A folded steel drawer housing, 438 mm wide and 221.45 mm high outside, is open at the front and below. This part closes its rear and keeps its sides square when someone leans on the open drawer with 250 N from the side. It lies against the front faces of three flanges, which reach 22 mm in from the outside of both sides and the top. The housing is 1.5 mm sheet with 1.5 mm inside bend radii. Four 3.2 mm locating holes in the side flanges, 412 mm apart across and 160 mm up, are centred on the housing. Ahead of the flange faces, the shut drawer's rear wall stands 18.5 mm away, its top rim 8.5 mm, and the slides' ends 6.5 mm, these last more than 204 mm from the centreline. Hands may reach the lower edge during fitting. 3,000 are needed a year.

A flat sheet is stiff against skewing in its own plane, so 1 mm DC01 is enough to hold the sides square. It is laser-cut, folded once, spot welded to the flanges and coated with the housing.

The sheet is 429 × 212.45 mm. Its edges stand 4.5 mm inside the housing's outer faces, 1.5 mm clear of where the bends end, so it lies flat and still laps the flanges by 17.5 mm for the welds. Four 3.2 mm holes match those in the flanges; pins through them set the housing's width before welding.

No flange supports the lower edge, so I fold it forward as a foot 12 mm deep. This stiffens the edge and turns the cut sheet away from hands. The foot stays 6.5 mm short of the shut drawer, and at 400 mm wide it ends inside the slides.

CAD program (CadQuery, mm):

```python
"""Sleeve back."""

import cadquery as cq

PANEL_H = 221.45
SLEEVE_T = 1.5
SLEEVE_W = 438
BACK_T = 1
BACK_FOOT = (400, 12)  # a flange stiffens the back's lower edge and spares the hands
PIN_HOLE, PINS_APART = 3.2, (412, 160)  # pins through back and flanges set the sleeve's width for welding
CORNER_R = 1


def pin_holes(depth):
    """Holes that the sleeve's rear flanges share with its back, seen from the front."""
    return (
        cq.Workplane("XZ", origin=(0, 0, PANEL_H / 2))
        .rarray(*PINS_APART, 2, 2)
        .circle(PIN_HOLE / 2)
        .extrude(depth)
    )


def back_plate(t):
    """The sleeve's back, clear of the bends round it."""
    return (
        cq.Workplane("XZ", origin=(0, 0, PANEL_H / 2))
        .rect(SLEEVE_W - 6 * SLEEVE_T, PANEL_H - 6 * SLEEVE_T)
        .extrude(t)
        .edges("|Y")
        .fillet(CORNER_R)
        .cut(pin_holes(t))
    )


t, edge = BACK_T, 3 * SLEEVE_T

# foot, bent with an inside radius of one thickness
foot = (
    cq.Workplane("YZ")
    .moveTo(0, edge + t)
    .lineTo(0, edge)
    .tangentArcPoint((-2 * t, -2 * t), relative=True)
    .lineTo(-BACK_FOOT[1], edge - 2 * t)
    .lineTo(-BACK_FOOT[1], edge - t)
    .lineTo(-2 * t, edge - t)
    .tangentArcPoint((t, t), relative=True)
    .lineTo(-t, edge + t)
    .close()
    .extrude(BACK_FOOT[0] / 2, both=True)
)

result = back_plate(t).union(foot)
```
